Inside each of our hydrazine thrusters lies a packed bed of catalyst pellets, 3.2 mm in size, on a fine gauze disc. Something must hold up the gauze and still let the gas through.

The chamber is 316 stainless with a bore of 76 mm. Below the bed the bore steps in to 72 mm and forms a ledge for your part, which will be brazed there. The ledge can be cut at whatever depth you need. Further on, all the gas leaves through a pipe with a bore of 27.8 mm, and your part should not choke it more than that.

The bed drops up to 3.3 bar, and that pushes on your part. The gas is near 900 °C, for about 30 s in the whole life. Nine thrusters are built a year, with one in each.

3.3 bar over the bore is 0.33 × 4,536 = 1.5 kN, carried at the rim by metal that glows. So the plate has to be thick rather than very open.

I cut it from 6 mm 316 by laser, the same steel as the chamber, so the two expand together. It is 75.8 mm across, an easy fit in the bore before brazing.

There are 37 holes of 6 mm: one in the middle, then 6, 12 and 18 on radii of 10, 20 and 30 mm. They open 1,046 mm², against 607 mm² in the outlet pipe, so the plate isn't the narrow place. At least 4 mm of metal stays between holes, and nearly 5 mm outside the last ring.

A solid plate would see 1.24 × 0.33 × 36² / 6² = 15 MPa. With four tenths of the metal left between holes that becomes 37 MPa. Hot 316 bears this for a short burn; a long life would want a better alloy.

The model, in FreeCAD:

```python
"""Bed plate."""

import math

import FreeCAD as App
import Part
from FreeCAD import Vector

CHAMBER_BORE = 76
BED_PLATE_T = 6


def around(count, radius, first=0, z=0):
    angles = [math.radians(first + 360 * k / count) for k in range(count)]
    return [Vector(radius * math.cos(a), radius * math.sin(a), z) for a in angles]


d = CHAMBER_BORE - 0.2
t = BED_PLATE_T
bore = 6
holes = [place for k in (1, 2, 3) for place in around(6 * k, 10 * k)]
hole_d = 6

piece = Part.makeCylinder(d / 2, t)
piece = piece.cut(Part.makeCylinder(bore / 2, t))
piece = piece.cut([Part.makeCylinder(hole_d / 2, t, place) for place in holes])

result = piece
Part.show(result)
```
